- One of two uprights by which a complete generator set hangs from its lifting beam.
- Datum: the skid's top face and the post's own axis.
- Foot: welded to the skid's top, over the upright web of a side rail that runs lengthwise.
- Head: a joint plate, 50 across the set and 180 along it, whose underside is 1145 above the skid. It has M12 flange bolts and nuts at 65 either side of the axis, lengthwise; their flanges are 26.6 across and need a socket. A 12 hole through the plate, on the post's axis, vents the post in welding and stoving.
- Pull: 14 kN, half of a proof lift at 1.5 times 1,550 kg, with an allowance for an uneven pull.
- Behind a door pillar 160 wide lengthwise; it must not narrow the doorways.
- Warm engine bay, some damp. 600 a year.

Strength asks for little here, so the joint plate and the pillar set the section. I take rectangular hollow section 50 × 80 × 4 in S235. The 50 side matches the plate's width. The 80 side runs lengthwise and ends 40 from the axis, while the nut's flange begins at 65 − 13.3 = 51.7; nearly 12 mm are left for the socket. It also stays well behind the 160 pillar.

The wall area is about 935 mm², so 14 kN gives 15 MPa. A thinner wall would carry that too, but 4 mm welds soundly to the skid and resists knocks during assembly. The closed section is stiff both ways when the set swings on the hook. Making it is one square saw cut at each end, 1145 apart, with no holes: the joint plate's hole vents it.

The part in build123d (millimetres):

```python
"""Lifting post."""

from build123d import *

SKID_H, WALL_H = 340, 1300
EAVES = SKID_H + WALL_H
POST_A = 50
POST_B = 80
TUBE_WALL = 4
EYE_PAD_T = 10
BEAM_H = 120
BEAM_TOP = EAVES - 5 - EYE_PAD_T
CAP_T = 10
POST_L = BEAM_TOP - BEAM_H - 2 * CAP_T - SKID_H
CUT = Mode.SUBTRACT
w = POST_A
h = POST_B
wall = TUBE_WALL
length = POST_L

with BuildPart() as tube:
    with BuildSketch():
        RectangleRounded(w, h, 2 * wall)
        RectangleRounded(w - 2 * wall, h - 2 * wall, wall, mode=CUT)
    extrude(amount=length)

result = tube.part
```
